- Turned by a T-handle, it drives the jaw of a pipe cutter. The user also swings the whole tool by it.
- All positions are from the jaw's thrust floor, at mid setting.
- Jaw: T-slot 12.5 mm wide and 6 mm long, then a 7.5 mm neck slot out to 12 mm. The screw must push, pull and turn in it.
- Frame: hole tapped M14 x 1.5 from 52 to 116 mm. The screw has to enter through it, jaw end first.
- Travel: 40 mm outward, 32 of them under load; 30 mm inward, or 47 for dismantling.
- Handle: plastic, its centre line crossing at 278 mm, 19.4 mm thick there. It must not slip or pull off.
- Loads: 6 kN thrust, 10 N m torque, 190 N sideways at the handle.
- The setting must hold itself. Rain and grit; 5,000 a year.

Sideways pull governs. With the jaw 32 mm out, the handle is 194 mm beyond the frame, and 190 x 194 / 176 gives 209 MPa in the thread root. I choose 42CrMo4 bar, quenched and tempered, with about 750 MPa of yield, and roll the thread.

The bar is 13 mm, the pitch diameter, so M14 rolls up from it. The thread runs from 13 to 163 mm: even 47 mm inward, its end only just reaches the frame's mouth, so no shoulder lies where bending peaks. The lead angle of 2.1 degrees locks the setting.

The tip is 12 mm across, under the nut's core, so it passes through. It is 5.5 mm long, leaving 0.5 mm of end play, with a 7 mm neck behind it. Its 11 mm flat face bears at 63 MPa.

At the other end a 4 mm cross hole at 278 mm and a rolled knurl let the plastic grip. The screw ends at 284 mm, inside the handle. Zinc plating resists rust.

The part in CadQuery (millimetres):

```python
"""Feed screw. The tip's face lies on z = 0."""

import cadquery as cq

BREAK = 0.5
BOSS_X = 124
BOSS_L = 64
BOSS_END = BOSS_X + BOSS_L  # the boss is tapped right through, and carries the screw up to its mouth
SOCKET_X = 84
SOCKET_L = 12
FIT_AT = 47
SHANK_D, LEAD = 13, 1
SCREW_D = 14
TIP_D, TIP_L, NECK_D, THREAD_FROM = 12, 5.5, 7, SOCKET_L + 1
TIP_X = SOCKET_X - SOCKET_L
THREAD_TO = BOSS_END + FIT_AT - TIP_X
HANDLE_X = 350
HANDLE_FLOOR = 6
KEY_D = 4
KEY_AT = HANDLE_X - TIP_X
SCREW_L = KEY_AT + HANDLE_FLOOR

screw = (
    cq.Workplane("XZ")
    .polyline([
        (0, 0), (TIP_D / 2 - BREAK, 0), (TIP_D / 2, BREAK), (TIP_D / 2, TIP_L), (NECK_D / 2, TIP_L), (NECK_D / 2, THREAD_FROM), (TIP_D / 2, THREAD_FROM),
        (SCREW_D / 2, THREAD_FROM + LEAD), (SCREW_D / 2, THREAD_TO), (SHANK_D / 2, THREAD_TO), (SHANK_D / 2, SCREW_L - LEAD), (SHANK_D / 2 - LEAD, SCREW_L),
        (0, SCREW_L),
    ])
    .close()
    .revolve(360, (0, 0, 0), (0, 1, 0))
)
key_hole = cq.Workplane("YZ").center(0, KEY_AT).circle(KEY_D / 2).extrude(SCREW_D, both=True)

result = screw.cut(key_hole)
```
